This is the top end of a hydraulic brake cylinder on a glass lifter. It hangs the cylinder on a fixed lug and passes the thrust into a tubular sleeve below.

Measured from the cross bolt's axis, down along the cylinder:
- The lug is 28.6 mm wide and reaches 15 mm below the axis. The shelf that carries it is 25 mm above the axis.
- The bolt has a 15.9 mm shank, 41.8 mm long between its head and the nut's washer. Tightening must clamp this part and leave the lug free.
- The sleeve starts at 30 mm, 47.6 mm outside and 41.6 mm inside. It is welded to this part, and must be centred.
- Inside the sleeve, a moving rod comes up to 84 mm.
- Thrust up to 31 kN, always pressing lug and sleeve together. Swing about 4°.
- Used outdoors; 150 needed yearly.

Most of this is round, so I turn it from S355 bar at the sleeve's own 47.6 mm, with a 12 mm spigot 0.2 mm under the sleeve's bore to centre it. A shoulder at 30 mm takes the thrust squarely, and its chamfer makes room for the weld that holds the sleeve on.

The fork is then milled: a 29.5 mm slot, 19 mm below the axis, clears the lug's nose by 4 mm. Two flats 42 mm apart give the bolt's head and washer a true seat. That is 0.2 mm more than the shank, so the nut pinches the ears before the washer meets the shoulder, and the lug keeps its play.

Each ear is 6.25 mm thick. Bearing pressure in the reamed 16 mm holes is 31 kN / (2 x 6.25 x 16) = 155 MPa. The thrust bears on the sleeve side of the holes, so 6 mm of steel above them is enough.

CAD program (OpenSCAD, mm):

```openscad
// Cylinder head. Z runs down the cylinder from the cross bolt's axis, so the part is drawn upside down.

$fn = 96;
eps = 0.01;

SLEEVE_D = 47.625;
SLEEVE_WALL = 3;
SLEEVE_FROM = 30;
HEAD_FROM = -14;
HEAD_SLOT = 29.5;
HEAD_SLOT_TO = 19;
HEAD_FLATS = 42;
HEAD_SPIGOT = 12;
TOP_BOLT_D = 16;

SLEEVE_BORE = SLEEVE_D - 2 * SLEEVE_WALL;

module cylinder_head_blank() {
    r = SLEEVE_D / 2;
    spigot = (SLEEVE_BORE - 0.2) / 2;
    end = SLEEVE_FROM + HEAD_SPIGOT;
    rotate_extrude()
        polygon([
            [0, HEAD_FROM],
            [r - 2, HEAD_FROM], [r, HEAD_FROM + 2],
            [r, SLEEVE_FROM - 1], [r - 1, SLEEVE_FROM],
            [spigot, SLEEVE_FROM],
            [spigot, end - 1], [spigot - 1, end],
            [0, end]
        ]);
}

// A box centred on x and y, with its top at z = 0.
module box_down(x, y, z) {
    translate([-x / 2, -y / 2, -z])
        cube([x, y, z]);
}

module head() {
    difference() {
        cylinder_head_blank();
        translate([0, 0, HEAD_SLOT_TO]) {
            box_down(HEAD_SLOT, 2 * SLEEVE_D, 2 * SLEEVE_D);
            for (side = [-1, 1])
                translate([side * (HEAD_FLATS + 10) / 2, 0, 0])
                    box_down(10, SLEEVE_D + 2 * eps, 2 * SLEEVE_D);
        }
        rotate([0, 90, 0])
            cylinder(d = TOP_BOLT_D, h = HEAD_FLATS + 4, center = true);
    }
}

head();
```
